This is the short, swinging member of a folding crank for a car jack; 100,000 are needed a year. It hinges in a 9.8 mm hole through the flattened end of the crank's shaft, where the steel is 17.6 mm wide and 3.6 mm thick. In use it stands square to the shaft and puts 25 N m into it, with no more than 150 N from the hand; for storage it swings round to lie along the shaft, which is a 9 mm rod. At its outer end it carries a plastic grip, 78 mm long, that spins freely. The grip's far end has a 9.3 mm hole and its near end is wider. Neither joint may come apart, and no loose fasteners are wanted.

Bright drawn S355 rod, 9 mm thick, does everything here with two bends. The throw is 224 mm, which asks 25 / 0.224 = 112 N of the hand. The rod then bends at 32 x 25,000 / (π x 9³) = 350 MPa, against a yield of 520.

The first bend turns the end down through the shaft's hole. The arm runs 16 mm above the shaft's centreline, so when folded it lies 7 mm clear of the rod below. The second bend makes the handle.

Both joints are kept by lugs pinched from the rod itself once shaft and grip are on. Pairs above and below the flat, 13.5 mm across and 4.2 mm apart, stop the pin from leaving its hole. They point along the arm, so they press on the flat's faces and carry the torque. A third pair, 0.3 mm beyond the grip, keeps it on. The rod is painted before assembly.

The part in OpenSCAD (millimetres):

```openscad
// Crank arm. The hinge is Z. Not pinched, it is the blank.

$fn = 96;
eps = 0.01;

ROD_D = 9;
ROD_R = 10.5;
ROD_TIP = 2;  // the arm's ends, beyond their lugs
ROD_CHAMFER = 1.5;
FLAT_T = 0.4 * ROD_D;
HINGE_PLAY = 0.6;
// lugs are pinched from the rod's sides, by a die that straddles the flat
LUG_SPAN = 13.5;
LUG_T = 3;
LUG_DENT = 2.5;
HINGE_LUG_L = 3.5;
GRIP_LUG_L = 2;
STUB_L = (FLAT_T + HINGE_PLAY) / 2;
HINGE_END = STUB_L + HINGE_LUG_L + ROD_TIP;
THROW = 224;
ARM_LIFT = STUB_L + HINGE_LUG_L + ROD_R;
GRIP_L = 78;
GRIP_Y = 8;
GRIP_PLAY = 0.3;
GRIP_STOP = GRIP_Y + GRIP_L + GRIP_PLAY;
HANDLE_L = GRIP_STOP + GRIP_LUG_L + ROD_TIP;
pinched = true;

// position, rotation, length
stops = [
    [[0, 0, STUB_L], [0, 0, 0], HINGE_LUG_L],
    [[0, 0, -STUB_L - HINGE_LUG_L], [0, 0, 0], HINGE_LUG_L],
    [[-THROW, GRIP_STOP, ARM_LIFT], [-90, -90, 0], GRIP_LUG_L],
];

// straight rod along +Z, chamfered at its start
module rod_end(length) {
    rotate_extrude()
        polygon([
            [0, 0],
            [ROD_D / 2 - ROD_CHAMFER, 0],
            [ROD_D / 2, ROD_CHAMFER],
            [ROD_D / 2, length],
            [0, length],
        ]);
}

module bend() {
    rotate_extrude(angle = 90)
        translate([ROD_R, 0])
            circle(d = ROD_D);
}

module rod() {
    // hinge
    translate([0, 0, -HINGE_END])
        rod_end(HINGE_END + ARM_LIFT - ROD_R + eps);
    translate([-ROD_R, 0, ARM_LIFT - ROD_R])
        rotate([90, 0, 0])
            bend();

    // arm
    translate([-ROD_R + eps, 0, ARM_LIFT])
        rotate([0, -90, 0])
            cylinder(d = ROD_D, h = THROW - 2 * ROD_R + 2 * eps);

    // handle
    translate([-THROW + ROD_R, ROD_R, ARM_LIFT])
        rotate([0, 0, 180])
            bend();
    translate([-THROW, HANDLE_L, ARM_LIFT])
        rotate([90, 0, 0])
            rod_end(HANDLE_L - ROD_R + eps);
}

module die(length) {
    linear_extrude(length)
        for (side = [-1, 1])
            translate([side * (ROD_D - 2 * LUG_DENT + LUG_SPAN) / 2, 0])
                square(LUG_SPAN, center = true);
}

module lugs(length) {
    linear_extrude(length)
        square([LUG_SPAN, LUG_T], center = true);
}

union() {
    difference() {
        rod();
        if (pinched)
            for (stop = stops)
                translate(stop[0]) rotate(stop[1]) die(stop[2]);
    }
    if (pinched)
        for (stop = stops)
            translate(stop[0]) rotate(stop[1]) lugs(stop[2]);
}
```
